Both outer sides of a robot's shoulder are open, one over a belt drive and the other over cables, and each needs a cover that keeps out cardboard dust and comes off for service: 800 a year. In mm from the joint's axis, x across and z up, the flat rim to be covered has a radius of 77 at the top and runs down hollow flanks to a foot 96 wide that ends at z −129, with M3 threads at (0, 72.5), (±69.5, −20) and (±38, −121). Cables may bow 10 mm out of the rim's plane between z 0 and −50, and above the axis the moving arm passes 81 mm from it.

The rim and its threads are the same left and right of the middle, so one shape fits both sides, and 800 a year from a single mould pays for moulding. PC-ABS stands knocks from cartons.

The cover is 17 mm high with a 2.5 mm wall. That leaves 14.5 mm inside, plus 1 mm of gasket, over cables that need 10. Above a short upright skirt the walls lean in to a flat crown, so the part leaves a plain two-plate mould. Inside, the crown's edge has a 1.5 mm radius. The wall thins to about 1.9 mm round the screw notches and just above the skirt along the bottom. The rim stays at 77 mm, 4 mm short of the passing arm.

Each screw head sits in a notch 7 mm wide, open to the edge. Under it a 6 mm foot stands directly on the metal. The foot is 1 mm high, so a foam gasket 1.5 mm thick is squeezed to 1 mm however hard the screw is turned.

CAD program (CadQuery, mm):

```python
"""Shoulder cover.

From the joint's axis x is across and y is up. z points outward from the cover's edge, which lies 1 mm off the metal rim.
"""

import math
import cadquery as cq

SHELL, COVER_FOOT = 2.5, 6  # wall of a moulded cover, and the foot that each of its screws clamps
CROWN_BLEND = 1.5
GASKET = 1
CLEAR = {3: 3.4, 4: 4.5, 5: 5.5, 6: 6.6}
CHEEK_R = 78
SHIELD = ((0, 0, CHEEK_R - 1), (-248, -130, -200), (-30, -111, 18), (30, -111, 18), (248, -130, -200))
SHIELD_TOP = ((0, 6, 45), (-20, -16, 21), (-6, -34, 28), (6, -34, 28), (20, -16, 21))
SHIELD_SCREWS = ((0, 72.5), (-69.5, -20), (-38, -121), (38, -121), (69.5, -20))
HIGH = 17
SKIRT, NOTCH = 4, 7  # upright edge of a cover, recess for a screw head


def tangents(circles, inset=0):
    """For each circle of a chain: centre, radius, and the bearings at which the outline meets and leaves it."""
    leave = []
    for (x0, y0, r0), (x1, y1, r1) in zip(circles, (*circles[1:], circles[0])):
        leave.append(math.atan2(y1 - y0, x1 - x0) - math.acos((r0 - r1) / math.hypot(x1 - x0, y1 - y0)))
    chain = []
    for (x, y, r), start, end in zip(circles, (leave[-1], *leave), leave):
        sweep = (end - start) % math.tau if r > 0 else -((start - end) % math.tau)
        chain.append(((x, y), r - inset, start, start + sweep))
    return chain


def outline(shape, z, inset=0):
    """The closed wire of an outline at height z, moved inward by inset."""
    arcs = [[(x + r * math.cos(a), y + r * math.sin(a)) for a in (a0, (a0 + a1) / 2, a1)]
            for (x, y), r, a0, a1 in tangents(shape, inset)]
    path = cq.Workplane("XY", origin=(0, 0, z)).moveTo(*arcs[0][0])
    for arc, after in zip(arcs, arcs[1:] + arcs[:1]):
        path = path.threePointArc(arc[1], arc[2]).lineTo(*after[0])
    return path.close().val()


def loft(*wires):
    return cq.Workplane(obj=cq.Solid.makeLoft(list(wires), True))


def cover_form(wall=0):
    """A cover's outer body on z = 0, or with a wall the room under it."""
    low = -1 if wall else 0
    form = loft(
        outline(SHIELD, low, wall),
        outline(SHIELD, SKIRT - 0.6 * wall, wall + 0.2),
        outline(SHIELD_TOP, HIGH - wall, 0.3 * wall),
    )
    return form.faces(">Z").edges().fillet(CROWN_BLEND) if wall else form


def screw_slots():
    """The outline round each screw, open to the rim."""
    slots = []
    for x, y in SHIELD_SCREWS:
        # the rim's corner round the screw gives the way out
        cx, cy, _ = min((c for c in SHIELD if c[2] > 0),
                        key=lambda c: abs(c[2] - math.hypot(x - c[0], y - c[1])))
        out = 8 / math.hypot(x - cx, y - cy)
        slots.append(((x, y, NOTCH / 2), (x + (x - cx) * out, y + (y - cy) * out, NOTCH / 2 + 1)))
    return slots


def cover_notches(grow=0):
    """The recess round each screw head; grown, the boss under it."""
    return [loft(outline(slot, -2 if grow else SHELL, -grow), outline(slot, 25, -grow - 0.8))
            for slot in screw_slots()]


def cover_feet():
    """They stand on the casting, and set the gasket's squeeze."""
    foot = cq.Solid.makeCone(COVER_FOOT / 2, COVER_FOOT / 2 + 0.1, GASKET)
    return (
        cq.Workplane("XY", origin=(0, 0, -GASKET))
        .pushPoints(SHIELD_SCREWS)
        .eachpoint(lambda loc: foot.moved(loc), True)
    )


def cover_holes():
    return (
        cq.Workplane("XY", origin=(0, 0, -GASKET))
        .pushPoints(SHIELD_SCREWS)
        .circle(CLEAR[3] / 2)
        .extrude(GASKET + SHELL + 1)
    )


def make_cover():
    room = cover_form(SHELL)
    for boss in cover_notches(1.8):
        room = room.cut(boss)
    cover = cover_form().cut(room)
    for notch in cover_notches():
        cover = cover.cut(notch)
    return cover.union(cover_feet()).cut(cover_holes())


result = make_cover()
```
